- A robot joint is driven on one side of its fork. This part carries the fork's other arm and lets it turn freely about the servo's back.
- Datum: the arm's contact face is z = 0, with z pointing toward the servo along the joint axis.
- Arm: has a round-ended seat 32.4 mm wide and four M3 clearance holes on a 22 mm circle. Screws come from outside and reach 4 to 4.5 mm past the contact face.
- Bearing: 695, 5 × 13 × 4 mm, to sit between z = 3 and 7. It slides on a fixed pin by 0.5 mm each way.
- Pin screw: its head, 6.9 mm across, lies on the axis outside the bearing and must be reachable through the part.
- Servo: flat back at z = 8.
- Load: up to about 75 N radial; turns through 200° at most, at up to 60°/s.
- Dry use; 35 a year.

Everything here is round and must run true to the bearing, so the hub is turned from 6061-T6 bar. Rim, boss and bearing seat are cut in one chucking; only the parted face needs a second.

The disc is 32 mm across, to fit the arm's seat, and 4 mm thick, enough for the four M3 threads. A full 7 mm thickness is needed only round the bearing, so a boss 17 mm across stands on the disc and leaves 2 mm of wall. It ends 1 mm short of the servo, which covers the 0.5 mm of float.

The bearing is pressed in from the boss, into a seat 0.01 mm under its size, against a lip 3 mm thick. The lip's 11 mm bore passes the pin screw's head and a key. Edges have 0.4 mm chamfers, which lead in the bearing and the arm.

The part in build123d (millimetres):

```python
"""Idler hub. Stands on its outer face; the bearing goes in from the boss."""

from build123d import *

M3 = 3
LEAD_IN = 0.4
SERVO_H = 58
SERVO_TOP = SERVO_H / 2
DISC_D, DISC_T, DISC_FACE, DISC_CIRCLE = 32, 4, 37, 22
DISC_HOLES = [(DISC_CIRCLE / 2, 0), (0, DISC_CIRCLE / 2), (-DISC_CIRCLE / 2, 0), (0, -DISC_CIRCLE / 2)]
BEARING_D = 13
BEARING_W = 4
IDLER_FLOAT = 0.5
PIN_FLANGE_T = 1.5
PIN_RECESS = 1
BEARING_Z = SERVO_TOP - PIN_RECESS + PIN_FLANGE_T + IDLER_FLOAT
HUB_BOSS_D, HUB_H, HUB_LIP_D, HUB_PRESS = 17, 7, 11, 0.01
HUB_SEAT_D = BEARING_D - HUB_PRESS
HUB_LIP = DISC_FACE - BEARING_Z - BEARING_W


def round_edges(builder, radius, z):
    """The circles of that radius about the z axis, at that height."""
    return [e for e in builder.edges().filter_by(GeomType.CIRCLE) if abs(e.radius - radius) < 1e-4 and (e.arc_center - Vector(0, 0, z)).length < 1e-4]


with BuildPart() as hub:
    with BuildSketch(Plane.XZ):
        Polygon((HUB_LIP_D / 2, 0), (DISC_D / 2, 0), (DISC_D / 2, DISC_T), (HUB_BOSS_D / 2, DISC_T), (HUB_BOSS_D / 2, HUB_H),
                (HUB_SEAT_D / 2, HUB_H), (HUB_SEAT_D / 2, HUB_LIP), (HUB_LIP_D / 2, HUB_LIP), align=None)
    revolve(axis=Axis.Z)
    chamfer(round_edges(hub, DISC_D / 2, 0) + round_edges(hub, DISC_D / 2, DISC_T) + round_edges(hub, HUB_BOSS_D / 2, HUB_H)
            + round_edges(hub, HUB_SEAT_D / 2, HUB_H), LEAD_IN)
    with Locations(*DISC_HOLES):
        Hole(M3 / 2)

result = hub.part
```
